- Turns a screwdriver bit at up to 3,000 rpm, with 1.27 N m steady and 3.8 N m peak, under 120 N of upward push.
- Datum: the lower face of the lower bearing.
- Above it: two ball bearings, bore 10, together 16 long and pressed on; a spacer 11 long; a coupling hub, bore 10 and 11 long. The motor's shaft ends at height 43.
- Below it: a bit with a 6.35 mm hexagon shank and a groove 4.8 mm in diameter, 9.5 mm from its end. It is changed from below with a hand tool and must not fall out.
- The spindle moves down with its bearings. At its lowest, the heads of two fixed screws beside the bit lie 34 mm below the datum.
- One for each machine, 60 a year.

Bearings, spacer and hub stack up to 38 mm, so the journal is 39 long and stays 4 clear of the motor's shaft. At 10 mm it is the weakest section: 16 x 3,800 / (π x 10³) = 19 MPa at peak torque, which is low.

The chuck below is 14 mm in diameter and 28 long, 6 mm short of the screw heads. Its shoulder carries the push into the bearings. A 6.4 mm hexagon, 10 mm deep, drives the bit, and the hexagon's end stops it. An M4 set screw enters the shank's groove and holds it. The 7.5 mm mouth lets the hexagon's corners pass, and the pilot bore runs 3 mm deeper for the broach's chips.

42CrMo4 is turned, rotary broached and cross tapped. The hexagon is hardened against wear, and the journal is ground to k5 for the pressed bearings.

The part in CadQuery (millimetres):

```python
"""Spindle. Origin on the shoulder under its bearings; the chuck takes a 6.35 mm hexagon bit to ISO 1173."""

import math

import cadquery as cq

LEAD_IN = 0.5  # chamfer at the mouth of a seat and the end of a shaft
BIT_SEAT = 11
CHUCK_L = 28
CHUCK_D, CHUCK_MOUTH, CHUCK_HEX, HEX_L, CHIP_ROOM, JOURNAL_D, JOURNAL_L = 14, 7.5, 6.4, 10, 3, 10.004, 39  # the journal is ground to k5
BIT_GROOVE = 9.5
SET_SCREW_Z = -BIT_SEAT - BIT_GROOVE

chuck, journal = CHUCK_D / 2, JOURNAL_D / 2

hexagon = (
    cq.Workplane("XY", origin=(0, 0, -BIT_SEAT))
    .polygon(6, CHUCK_HEX / math.cos(math.pi / 6))
    .extrude(-HEX_L)
)
set_screw = cq.Workplane("XZ", origin=(0, 0, SET_SCREW_Z)).circle(4 / 2).extrude(chuck)

spindle = (
    cq.Workplane("XY")
    .circle(chuck)
    .extrude(-CHUCK_L)
    .faces(">Z")
    .workplane()
    .circle(journal)
    .extrude(JOURNAL_L)
    .faces("<Z or >Z")
    .edges()
    .chamfer(LEAD_IN)
    .faces("<Z")
    .workplane()
    .hole(CHUCK_MOUTH, CHUCK_L - BIT_SEAT - HEX_L)
    .cut(hexagon)
    .faces("<Z")
    .workplane()
    .hole(CHUCK_HEX + 0.1, CHUCK_L - BIT_SEAT + CHIP_ROOM)  # pilot of the broach
    .cut(set_screw)  # M4 set screw in the bit's groove
)

result = spindle
```
